The radio antenna of a small aircraft spans its nose, carried at each end by a boom under a front motor. We need 500 booms a year, left and right together. The origin is the motor's axis; forward is −90°.
- Frame: a flat plate whose rounded end has a radius of 13 mm. It has 6.5 mm holes on a 16 mm circle, at −22°, 68°, 158° and 248°; the left side is a mirror image.
- Antenna: a 2 mm rod running across, 56 mm forward, under the boom.
- Load: 10 N up or down at the antenna. A harder knock should break the boom and spare the frame.
- A fitter replaces it on site with a cutter and 2.5 mm cable ties.
- The ground is 36 mm below the plate.
- Dry outdoor use.

Since the boom is meant to break, it should be cheap and quick to change. One flat shape in 3 mm plywood, laser cut and varnished, serves both sides when turned over.

Its round pad matches the end of the plate. Two 6.5 mm holes line up with those at −22° and 158°, and a tie through each goes round the rim and holds pad and plate together.

The boom is 8 mm wide. It leaves the pad 12.4 mm from the axis, so 10 N acts on a lever of 43.6 mm. The stress there is 436 / (8 × 3²/6) = 36 MPa, which is high but bearable for birch plywood with its face grain along the boom, and makes this the place that fails first. Every boom must be laid out that way on the sheet: across the grain only the middle one of three plies, 1 mm thick, would carry the load, at 436 / (8 × 1²/6) = 327 MPa, and the boom would snap.

Two 3.2 mm holes, 6.4 mm apart, straddle the antenna for its tie. The boom runs on to 64 mm, so 3.2 mm of wood stays beyond the outer hole.

CAD program (CadQuery, mm):

```python
"""Outrigger. Drawn for the right arm; turned over, it fits the left one. With the face grain along the boom it bears 10 N at the antenna; a knock breaks it, and cutting three ties frees it: two at the pad, one at the antenna."""

import cadquery as cq

PLY, LEDGE = 3, 2
ARM_ANGLE = 23
TIP_R = 13
DRIVER_HOLE_D = 6.5
BOOM_L, BOOM_W, ANTENNA_AT, TIE_HOLE_D, TIE_HOLE_PITCH = 64, 8, 56, 3.2, 6.4
MOTOR_PCD = 16

boom = (
    cq.Workplane("XY")
    .center(0, -BOOM_L / 2)
    .rect(BOOM_W, BOOM_L)
    .extrude(PLY)
    .edges("|Z and <Y")
    .fillet(LEDGE)
)

outrigger = (
    cq.Workplane("XY")
    .circle(TIP_R)
    .extrude(PLY)
    .union(boom)
    .polarArray(MOTOR_PCD / 2, ARM_ANGLE - 45, 360, 2)
    .circle(DRIVER_HOLE_D / 2)
    .cutBlind(PLY)
    .pushPoints([(0, -ANTENNA_AT - TIE_HOLE_PITCH / 2), (0, -ANTENNA_AT + TIE_HOLE_PITCH / 2)])
    .circle(TIE_HOLE_D / 2)
    .cutBlind(PLY)
)

result = outrigger
```
